This is the lower half of a small case for a USB adapter, stuck to a flat deck by a tape pad. Heights are from the case's underside, positions from its centre.

The upper half meets yours at 2.4 mm height. Its outline is 49 x 33 mm with 3.5 mm corners, and its walls are 1.5 mm thick. The board is 44.5 x 29.5 x 1 mm, its underside at 3.2 mm, with clipped leads 0.8 mm below. It has 4.9 mm holes at x = ±18.5, y = -1.5. Posts of the upper half come down through them to 3.3 mm, and two ribs on each post press on the board's top, at 4.2 mm, beside the hole. Tapping screws of 2.2 mm go up into these posts from below; their heads are 4.2 mm wide and 1.8 mm high and must not stand out.

The upper half's front wall, on the -y side, has three openings at 12.5 mm pitch, 11.3 mm wide at the seam and slightly narrower above. Plugs lie in them with their lower face at 4.2 mm and two 1 mm ribs on top. A plug turned upside down must not go in. We can pay for a simple two-part tool, for 500 a year.

It is a shallow ABS tray that comes straight out of a two-part mould. The floor is 1.2 mm thick, which leaves 1.2 mm under the clipped leads.

Inside the seam a lip 0.9 mm thick rises to 3.2 mm. It locates the upper half with 0.2 mm of play and carries the board's edge. Round each screw a 7.1 mm post also rises to 3.2 mm and supports the board at its hole. The upper posts stop 0.1 mm higher, so the screws clamp the board and not post on post. The counterbores are 2 mm deep, which sinks the heads by 0.2 mm.

A sill fills the lower part of each plug opening up to 4.0 mm. A plug the right way up passes 0.2 mm above it. Upside down, its ribs would reach down to 3.2 mm, so they hit the sill. The sills are 10.8 mm wide at the seam and taper upward, to slip into the openings as the case closes.

The part in CadQuery (millimetres):

```python
"""Case bottom."""

import cadquery as cq

PITCH = 2.54
CASE_W = 49
CASE_L = 33
CASE_CORNER = 3.5
CASE_WALL = 1.5
CASE_FLOOR = 1.2
CASE_SEAM = 2.4
CASE_DRAFT = 1
CASE_FOOT_R = 1.5
ADAPTER_T = 1
ADAPTER_Z = 3.2
BOSSES = [(-18.5, -1.5), (18.5, -1.5)]
CASE_SCREW_Z = 2
ROOT_R = 0.4
LIP_PLAY = 0.2
PORT_PITCH = 12.5
PORT_Y = -6.2
PORTS = [(k * PORT_PITCH, PORT_Y) for k in (-1, 0, 1)]
BOARD_TOP = ADAPTER_Z + ADAPTER_T
SINK_D = 4.6
PORT_W = 4 * PITCH + 0.6


def case_shell(inset, z_from, z_to, edge):
    """A drafted block from the seam's outline, rounded where it ends."""
    outline = (
        cq.Sketch()
        .rect(CASE_W - 2 * inset, CASE_L - 2 * inset)
        .vertices()
        .fillet(CASE_CORNER - inset)
    )
    shell = (
        cq.Workplane("XY", origin=(0, 0, z_from))
        .placeSketch(outline)
        .extrude(z_to - z_from, taper=CASE_DRAFT)
    )
    if edge:
        shell = shell.faces(">Z" if z_to > z_from else "<Z").edges().fillet(edge)
    return shell


def at_bosses(solid):
    return cq.Workplane("XY").pushPoints(BOSSES).eachpoint(lambda loc: solid.moved(loc))


def case_bottom_outside():
    sink = cq.Solid.makeCone(SINK_D / 2 + 0.05, SINK_D / 2, CASE_SCREW_Z)
    return case_shell(0, CASE_SEAM, 0, CASE_FOOT_R).cut(at_bosses(sink))


foot = SINK_D / 2 + 1.25
section = (
    cq.Sketch()
    .polygon([
        (1.25, CASE_SCREW_Z),
        (SINK_D / 2, CASE_SCREW_Z),
        (SINK_D / 2 + 0.05, 0),
        (foot, 0),
        (foot + 1, CASE_FLOOR / 2),
        (foot + 1, CASE_FLOOR),
        (foot, CASE_FLOOR),
        (foot - 0.05, ADAPTER_Z),
        (1.3, ADAPTER_Z),
        (1.25, CASE_SCREW_Z),
    ])
    .vertices(cq.selectors.NearestToPointSelector((foot, CASE_FLOOR, 0)))
    .fillet(ROOT_R)
)
boss = cq.Workplane("XZ").placeSketch(section).revolve(360, (0, 0, 0), (0, 1, 0))

bottom = case_bottom_outside()
bottom = bottom.union(case_shell(CASE_WALL + LIP_PLAY, CASE_SEAM, ADAPTER_Z, 0))  # the lip locates the top and carries the board
for depth, height in ((CASE_WALL + 0.5, ADAPTER_Z), (CASE_WALL, BOARD_TOP - LIP_PLAY)):  # a sill under each port stops the ribs of a plug that is upside down
    bottom = bottom.union(
        cq.Workplane("XY", origin=(0, 0, CASE_SEAM))
        .pushPoints([(x, depth / 2 - CASE_L / 2) for x, _ in PORTS])
        .rect(PORT_W, depth)
        .extrude(height - CASE_SEAM, taper=2.5)
    )
bottom = bottom.cut(case_shell(CASE_WALL + LIP_PLAY + 0.9, ADAPTER_Z, CASE_FLOOR, ROOT_R))
bottom = bottom.union(at_bosses(boss.val()))

result = bottom
```
